Fixed half of the coreless motor in a micro servo. Distances are from its mounting face, which bears on the underside of a gear deck.

- With its rotor it must give 27,000 rpm and a stall torque of 5.8 mN·m at 7.4 V.
- Rotor: 1 mm shaft; hollow winding, Ø8.4 outside, 0.4 thick, from 1.2 to 13 mm behind the face, closed at the rear by a disc 1 mm thick.
- Housing: bore Ø10.15, to be filled with epoxy. Only a Ø2.41 hole through the 0.8 mm deck centres the motor.
- An insulated floor lies 15.7 mm behind the face.
- A pinion is pressed onto the shaft from the front, and the winding must not take that force.
- Two wires are soldered on at the rear.
- 3,000 a year.

Magnets, brushes and windings are no work for a gear shop, so this is a bought motor of the 1015 size: 10 mm in diameter and 15 long.

The hollow winding turns between a fixed magnet inside it and the steel can outside, with 0.15 mm of air on each side. That leaves the can a wall of 0.65 mm.

A nose of 2.4 × 0.5 mm enters the deck's hole with 0.01 mm of play and stops 0.3 mm short of the gear side. It alone sets the gear centre, so the can may sit loosely in its epoxy. The hole for the shaft runs right through the end cap. An anvil put in there backs the shaft while the pinion goes on, and the press force bypasses winding and cap. Two solder tags stand 0.5 mm out of the cap, which leaves 0.2 mm to the floor.

The model, in CadQuery:

```python
"""Motor. Can, fixed magnet and end cap; z = 0 is the face that bears on the deck. An anvil backs the shaft through the cap when the pinion is pressed on."""

import cadquery as cq

MOTOR_D = 10
MOTOR_L = 15
MOTOR_CAP = 0.9
NOSE_D = 2.4
NOSE_H = 0.5
MOTOR_SHAFT_D = 1
COIL_D, COIL_T, COIL_FRONT, COIL_END, COIL_DISC, COIL_GAP = 8.4, 0.4, 1.2, 13, 1, 0.15
MOTOR_TAG, MOTOR_TAG_X, MOTOR_TAG_Y = (1, 0.2, 0.5), -3.5, 1.05
RUN = 0.03


def coil_section(gap=0):
    """Half a section through the hollow winding and the commutator disc that carries it."""
    outer, inner, end, front = COIL_D / 2 + gap, COIL_D / 2 - COIL_T - gap, -COIL_END - gap, -COIL_FRONT + gap
    disc = -COIL_END + COIL_DISC + gap
    return (
        cq.Workplane("XZ")
        .polyline([(0, end), (outer, end), (outer, front), (inner, front), (inner, disc), (0, disc)])
        .close()
    )


can = cq.Workplane("XY").circle(MOTOR_D / 2).extrude(-(MOTOR_L - MOTOR_CAP)).edges(">Z").fillet(0.5)
cap = cq.Workplane("XY").circle(MOTOR_D / 2 - 0.2).extrude(-MOTOR_L)
nose = cq.Workplane("XY").circle(NOSE_D / 2).extrude(NOSE_H).edges(">Z").chamfer(0.1)
bore = cq.Workplane("XY").circle(MOTOR_SHAFT_D / 2 + RUN).extrude(MOTOR_L, both=True)
coil_space = coil_section(COIL_GAP).revolve(360, (0, 0), (0, 1))
tags = (
    cq.Workplane("XY", origin=(0, 0, -MOTOR_L - MOTOR_TAG[2]))
    .pushPoints([(MOTOR_TAG_X, -MOTOR_TAG_Y), (MOTOR_TAG_X, MOTOR_TAG_Y)])
    .box(*MOTOR_TAG, centered=(True, True, False))
)

result = can.union(cap).union(nose).cut(bore).cut(coil_space).union(tags)
```
